A cabinet's front panel has an opening for a bottle: 222 mm wide, 392 mm high, with a half-round top and lower corners of radius 62. Behind it stands a niche of 1 mm stainless sheet, and this part joins niche and panel over a foam seal. From the middle of the opening's lower edge, M4 studs stand on the panel at ±120 mm, 75 and 275 up, and at ±45 mm, 17 down; their nuts are 10 mm across. The niche is as wide inside as the opening, but its floor starts 8 mm lower and falls to drains at the back, and spilt peroxide must not run out at the front. Sockets and their nuts begin 35 mm below the edge, and the panel's sides are 150 mm from the middle. 120 a year.

A flat ring, laser-cut from 2 mm stainless 304, welds to the niche's sheet and stays flat enough between the studs to press the foam.

Its opening copies the panel's, not the niche's. At the bottom it therefore stands 8 mm above the niche's floor and forms the lip that keeps a spill inside. No separate sill is needed.

Round the niche the rim is 18 mm wide. The studs lie halfway across it, so a 10 mm nut has 4 mm to the outer edge and 3 mm to the niche's wall, where the weld runs. Below the floor the same 18 mm is added to the lip, so the ring is 26 mm high there and ends 9 mm above the sockets' nuts. In all it is 258 mm wide. Its six holes are 4.5 mm, which lets the niche be aligned with the opening before the nuts are tightened.

CAD program (FreeCAD, mm):

```python
"""Niche flange, seen from the front. The middle of the opening's lower edge lies at x = 0, y = 530; the niche is welded to the face at z = 0."""

import math

import FreeCAD as App
import Part
from FreeCAD import Vector


def corners(x, y):
    return [(i * x, j * y) for j in (-1, 1) for i in (-1, 1)]


NICHE_W, NICHE_Z, NICHE_TOP, NICHE_R = 222, 530, 922, 62
NICHE_PLATE = 2
NICHE_RIM = 18
NICHE_LIP = 8
NICHE_FLOOR = NICHE_Z - NICHE_LIP
CLEAR = {3: 3.4, 4: 4.5, 5: 5.5, 6: 6.6, 8: 9, 12: 12.5}  # clearance holes
NICHE_STUDS = [(x, 705 + z) for x, z in corners((NICHE_W + NICHE_RIM) / 2, 100)] + [(x, NICHE_FLOOR - NICHE_RIM / 2) for x in (-45, 45)]


def discs(d, z0, z1, at=((0, 0),)):
    return [Part.makeCylinder(d / 2, z1 - z0, Vector(x, y, z0)) for x, y in at]


def niche_outline(grow, floor=NICHE_Z, top=NICHE_TOP):
    r = NICHE_W / 2 + grow
    corner = NICHE_R + grow
    inset = corner * (1 - math.sqrt(0.5))
    low = floor - grow
    spring = top - NICHE_W / 2

    bottom_left = Vector(-r + corner, low, 0)
    bottom_right = Vector(r - corner, low, 0)
    right_low = Vector(r, low + corner, 0)
    right_high = Vector(r, spring, 0)
    left_high = Vector(-r, spring, 0)
    left_low = Vector(-r, low + corner, 0)

    outline = [
        Part.LineSegment(bottom_left, bottom_right),
        Part.Arc(bottom_right, Vector(r - inset, low + inset, 0), right_low),
        Part.LineSegment(right_low, right_high),
        Part.Arc(right_high, Vector(0, spring + r, 0), left_high),
        Part.LineSegment(left_high, left_low),
        Part.Arc(left_low, Vector(-r + inset, low + inset, 0), bottom_left),
    ]
    return Part.Face(Part.Wire([c.toShape() for c in outline]))


def niche_rim(t, hole):
    rim = niche_outline(NICHE_RIM, NICHE_FLOOR).extrude(Vector(0, 0, t))
    opening = niche_outline(0).extrude(Vector(0, 0, t))
    return rim.cut([opening] + discs(hole, 0, t, NICHE_STUDS))


flange = niche_rim(NICHE_PLATE, CLEAR[4])

result = flange
Part.show(result)
```
